A welding robot's pedestal needs a plate between its column and the workshop floor. Four M16 site anchors stand at the corners of a 500 mm square; the column, an S235 tube of 324 mm outside diameter and 6 mm wall, is welded upright over the square's centre. The robot tips the column with up to 3 kN m in any direction, and a runaway swing twists it with 6 kN m. People walk and clean around the plate, which may cover at most 620 mm square. We build 600 pedestals a year.

Tipping over a diagonal is the worst case. One anchor then pulls with 3000 / 0.707 = 4.2 kN, 192 mm outside the column, which bends the plate with 0.81 kN m. Over a width equal to the column's diameter, 20 mm of steel sees about 37 MPa, against a yield strength of 225 at this thickness. The twist puts only 4.2 kN of shear on each anchor.

S235 welds readily to the column. The plate is laser-cut 560 mm square, which leaves 30 mm from each anchor's centre to the edges, with 18 mm holes for the M16 anchors. The corners have a 6 mm radius, and there is a 220 mm opening in the middle. The upper outer edge and the mouths of the anchor holes are broken by 0.4 mm, since hands and cleaning cloths meet them.

CAD program (CadQuery, mm):

```python
"""Floor plate."""

import cadquery as cq

BREAK = 0.4  # chamfer of cut edges that a hand meets
CLEAR = {3: 3.4, 4: 4.5, 5: 5.5, 6: 6.6, 8: 9, 10: 11, 12: 13.5, 16: 18}

SOLE = 20
FLOOR_PLATE, ANCHOR_SQUARE = 560, 500
COLUMN_HOLE = 220

plate = (
    cq.Workplane("XY")
    .box(FLOOR_PLATE, FLOOR_PLATE, SOLE, centered=(True, True, False))
    .edges("|Z")
    .fillet(6)
    .faces(">Z")
    .edges()
    .chamfer(BREAK)
    .faces(">Z")
    .workplane(origin=(0, 0, SOLE))
    .hole(COLUMN_HOLE)
    .faces(">Z")
    .workplane(origin=(0, 0, SOLE))
    .rarray(ANCHOR_SQUARE, ANCHOR_SQUARE, 2, 2)
    .cskHole(CLEAR[16], CLEAR[16] + 2 * BREAK, 90)
)

result = plate
```
